The cup presses a 23 mm aluminium ball upward to lock a ball head, and sinks about 0.4 mm to free it. Heights are from the ball's centre. It slides in a 24 mm aluminium bore and rests on a greased wedge, 21 mm across, whose 30 degree ramp crosses the axis at 16 mm below. The lock force is 1,300 N.

The ball has to stay dry and unscratched, and grit falling past it mustn't reach the ramp. The head may be left in a car at 70 °C, where the cup must still slide. Yearly need: 1,500.

Acetal slides dry on aluminium without marking it, so the cup is turned from acetal rod and its slope milled afterwards. From 20 to 70 °C it grows about 0.1 mm more than the bore; at 23.8 mm across it has 0.2 mm of play to lose.

The ball bears on a spherical band from 12 to 17.4 mm across. That is 126 mm² seen from above, so the lock force gives about 10 MPa. A straight-sided hole clears the ball's lowest part.

The floor stays closed, to keep grease below and grit above. The hole's 118 degree drill point runs almost parallel to the ramp on the high side, where the floor is 1.9 mm thick. The rim is 1.6 mm high at its thinnest, before the edge chamfer, and the deep side is cut off flat. Acetal creeps, so a head left locked may need retightening.

The part in CadQuery (millimetres):

```python
"""Cup. Its floor is closed: grit stays off the ramp, and grease off the ball.

The solid stands on z = 0, which is 19 mm below the centre of the locked ball.
BALL_Z, RAMP_Z, CUP_FROM and CUP_TO are heights over the foot of the head's
housing, 30.5 mm below that centre.
"""

from math import radians, tan
import cadquery as cq

EDGE = 0.3
BALL_Z = 30.5
BORE_D, RAMP_Z = 24, 14.5
RAMP_ANGLE = 30
CUP_FROM = 11.5
CUP_TO = 23
CUP_HOLE_D = 12
CUP_HOLE_DEPTH = 2.7
DRILL_POINT = 118
CUP_PLAY = 0.2  # acetal grows in the sun
BALL_D = 23
CUP_D = BORE_D - CUP_PLAY
RAMP = tan(radians(RAMP_ANGLE))
CUP_POINT = CUP_HOLE_D / 2 / tan(radians(DRILL_POINT / 2))

top = CUP_TO - CUP_FROM
ramp_z = RAMP_Z - CUP_FROM

drilled = (
    cq.Workplane("XZ")
    .polyline([
        (0, top),
        (CUP_HOLE_D / 2, top),
        (CUP_HOLE_D / 2, top - CUP_HOLE_DEPTH),
        (0, top - CUP_HOLE_DEPTH - CUP_POINT),
    ])
    .close()
    .revolve(360, (0, 0, 0), (0, 1, 0))
)
ball = cq.Workplane("XY", origin=(0, 0, BALL_Z - CUP_FROM)).sphere(BALL_D / 2)
below_ramp = (
    cq.Workplane("YZ")
    .polyline([
        (-CUP_D, ramp_z + RAMP * CUP_D),
        (-CUP_D, ramp_z - RAMP * CUP_D),
        (CUP_D, ramp_z - RAMP * CUP_D),
    ])
    .close()
    .extrude(CUP_D, both=True)
)

cup = (
    cq.Workplane("XY")
    .circle(CUP_D / 2)
    .extrude(top)
    .faces(">Z")
    .edges()
    .chamfer(EDGE)
    .cut(drilled)
    .cut(ball)
    .cut(below_ramp)
)

result = cup
```
